Servo motor shaft, 4,050 rpm. z 0 is the mounting face, rearward positive.

- Output end: 14 k6, z -30 to 0, 5 x 5 x 25 key, M5 centre thread.
- Front bearing, 20 bore: z 15 to 29, pushed rearward with up to 180 N.
- Two pressed rings, 22 bore: z 44 to 49 and 89 to 94. Between them lie rotor sheets, 22.15 bore, each with a nose 4.9 wide that reaches in to 9.8 mm radius. All slide on from the rear.
- Rear bearing, 15 bore: z 157.8 to 168.8, held both ways; a 15 x 1 circlip behind.
- Encoder hub: 1:10 taper, 11 mm at z 174, narrowing to z 190, drawn on by an M4 screw.
- A fixed tube of 26 bore surrounds z 97 to 157.

Loads: 600 N radial at z -15, 9.5 Nm peak, reversing. 6,000 a year.

Diameters fall from a collar toward both ends, so it turns from bar. C45 is strong enough: at the keyway's inner end, 600 N x 12.5 mm over 205 mm³ gives 37 MPa of bending. The peak torque adds 9,500 N mm over 474 mm³, 20 MPa of shear, which makes 51 MPa together. Even tripled for notches, 153 MPa stays below the 250 MPa or so that C45 bears in reversed bending.

The collar is 26 mm, z 29 to 44. It stops the front bearing on one side and the first pressed ring on the other. Behind it come 22.05 mm for rings and sheets, 19 mm up to the rear bearing's shoulder, and 15.01 mm for the bearing, so no piece has to pass a step larger than its own seat. Bearing seats are 0.01 mm tight and ring seats 0.05.

A 5 mm groove with its floor at 9.6 mm radius takes the noses. The 19 mm waist lies below that floor, so the groove opens to the rear. A 14.3 mm groove holds the circlip. The taper's half angle of 2.9 degrees is self-locking. Keyways are milled, then the fits and taper are ground between centres so they share one axis. The inside corner at each step, z 0, 29, 44, 95, 157.8 and 174, has a 0.4 mm radius: a wheel can't grind a seat into a sharp corner, and cracks start there. The bearings' and rings' own corners clear the radius; the encoder's hub starts 2 mm behind the last one.

The part in build123d (millimetres):

```python
"""Shaft."""

from math import radians, sin, tan
from build123d import *

SHIELD_L = 49
STACK_L = 40
RING_L = 18
STACK_AT = SHIELD_L
RING_AT = STACK_AT + STACK_L
HOUSING_AT = RING_AT + RING_L
LEAD = 0.5  # lead-in chamfers
CORNER_R = 0.4  # inside corners at the steps: room for the grinding wheel's edge, and a milder notch
PITCH = {3: 0.5, 4: 0.7, 5: 0.8}
FRONT_BEARING, REAR_BEARING = (20, 47, 14, 28.6), (15, 35, 11, 21.4)
LIP_AT = 12
WAVE_GAP = 3
FRONT_BEARING_AT = LIP_AT + WAVE_GAP
HUB_Z = 52
PILOT_DEEP = 1
CLAMP_GAP = 0.2
REAR_SEAT_L = REAR_BEARING[2] - PILOT_DEEP - CLAMP_GAP  # length of the rear bearing's outer ring that sits in the housing
HUB_AT = HOUSING_AT + HUB_Z
REAR_BEARING_AT = HUB_AT + REAR_SEAT_L - REAR_BEARING[2]
CORE_BORE = 22
NOSE_W = 5
NOSE_H = 1.2
BALANCE_T = 5
END_D, END_L, KEY_W, KEY_L, KEY_DEEP, END_THREAD = 14, 30, 5, 25, 3, 12.5
COLLAR_D, WAIST_D, STUB_D, STUB_AT, SHAFT_END_AT, STUB_THREAD = 26, 19, 11, 174, 190, 12
STUB_TAPER = 1 / 10  # self-locking seat of the encoder's hub
CENTRE_D, STUB_CENTRE_D = 8, 5.5
NOSE_FLOOR, NOSE_GROOVE = CORE_BORE / 2 - NOSE_H - 0.2, (STACK_AT, RING_AT + BALANCE_T + 3)
BEARING_TIGHT, RING_TIGHT = 0.01, 0.05
CLIP_D = 14.3
CLIP_GROOVE = 1.1
CLIP_AT = REAR_BEARING_AT + REAR_BEARING[2]


def corner_arcs(corners):
    """Start, middle and end of the arc at each corner; the corner itself where it is sharp."""
    points, arcs = [Vector(c[0], c[1]) for c in corners], []
    for k, (corner, p) in enumerate(zip(corners, points)):
        r = corner[2] if len(corner) > 2 else 0
        a, b = (points[k - 1] - p).normalized(), (points[(k + 1) % len(points)] - p).normalized()
        half = radians(a.get_angle(b)) / 2
        arcs.append([p + a * (r / tan(half)), p + (a + b).normalized() * (r / sin(half) - r), p + b * (r / tan(half))] if r else [p])
    return arcs


def outline(corners, plane=Plane.XY):
    arcs, edges = corner_arcs(corners), []
    for arc, following in zip(arcs, arcs[1:] + arcs[:1]):
        if len(arc) == 3:
            edges.append(Edge.make_three_point_arc(*arc))
        edges.append(Edge.make_line(arc[-1], following[0]))
    return plane * Face(Wire(edges))


def section(*corners):
    """Half a section (r, z), to be revolved about z."""
    return outline(corners, Plane.XZ)


def blind_hole(d, depth, drill, drill_depth):
    """A tapped or reamed hole that goes down from z = 0 and ends in the drill's point."""
    with BuildPart() as hole:
        revolve(section((0, 0), (d / 2, 0), (d / 2, -depth), (drill / 2, -depth), (drill / 2, -drill_depth),
                        (0, -drill_depth - drill / 2 * tan(radians(20)))), Axis.Z)
    return hole.part


def tapped(m, depth):
    return blind_hole(m, depth, m - PITCH[m], depth + 3 * PITCH[m])


CUT = Mode.SUBTRACT
OVER = (180, 0, 0)


def shaft_steps():
    """Diameter, start and end of each parallel step."""
    collar_at, core_at, waist_at = FRONT_BEARING_AT + FRONT_BEARING[2], STACK_AT - BALANCE_T, RING_AT + BALANCE_T + 1
    return [(END_D, -END_L, 0), (FRONT_BEARING[0] + BEARING_TIGHT, 0, collar_at), (COLLAR_D, collar_at, core_at),
            (CORE_BORE + RING_TIGHT, core_at, waist_at), (WAIST_D, waist_at, REAR_BEARING_AT),
            (REAR_BEARING[0] + BEARING_TIGHT, REAR_BEARING_AT, STUB_AT)]


def taper(at):
    """(r, z) on the encoder's seat."""
    return (STUB_D - STUB_TAPER * (at - STUB_AT)) / 2, at


def shaft_profile():
    """(r, z) from the shaft end to the encoder stub, with a lead-in on each outer corner and a radius in each inner one."""
    steps, points = [(0,), *shaft_steps(), (0,)], []
    for before, (d, start, end), after in zip(steps, steps[1:], steps[2:]):
        points += [(d / 2 - LEAD, start), (d / 2, start + LEAD)] if before[0] < d else [(d / 2, start, CORNER_R)]
        points += [(d / 2, end - LEAD), (d / 2 - LEAD, end)] if after[0] < d else [(d / 2, end, CORNER_R)]
    return points + [(*taper(STUB_AT), CORNER_R), taper(SHAFT_END_AT - LEAD), (taper(SHAFT_END_AT)[0] - LEAD, SHAFT_END_AT)]


with BuildPart() as shaft:
    revolve(section((0, -END_L + CENTRE_D / 2 * tan(radians(60))), (CENTRE_D / 2, -END_L), *shaft_profile(),
                    (STUB_CENTRE_D / 2, SHAFT_END_AT), (0, SHAFT_END_AT - STUB_CENTRE_D / 2 * tan(radians(60)))), Axis.Z)
    revolve(section((CLIP_D / 2, CLIP_AT), (WAIST_D, CLIP_AT), (WAIST_D, CLIP_AT + CLIP_GROOVE), (CLIP_D / 2, CLIP_AT + CLIP_GROOVE)), Axis.Z, mode=CUT)
    holes = tapped(5, END_THREAD), tapped(4, STUB_THREAD)
    with Locations((0, 0, -END_L)):
        add(holes[0], rotation=OVER, mode=CUT)
    with Locations((0, 0, SHAFT_END_AT)):
        add(holes[1], mode=CUT)
    with BuildSketch(Plane.ZX.offset(END_D / 2 - KEY_DEEP)):
        with Locations((-END_L / 2, 0)):
            SlotOverall(KEY_L, KEY_W)
    with BuildSketch(Plane.ZX.offset(NOSE_FLOOR)):  # groove for the sheets' noses, open to the rear
        SlotCenterPoint((sum(NOSE_GROOVE) / 2, 0), (NOSE_GROOVE[1], 0), NOSE_W)
    extrude(amount=KEY_W, mode=CUT)

result = shaft.part
```
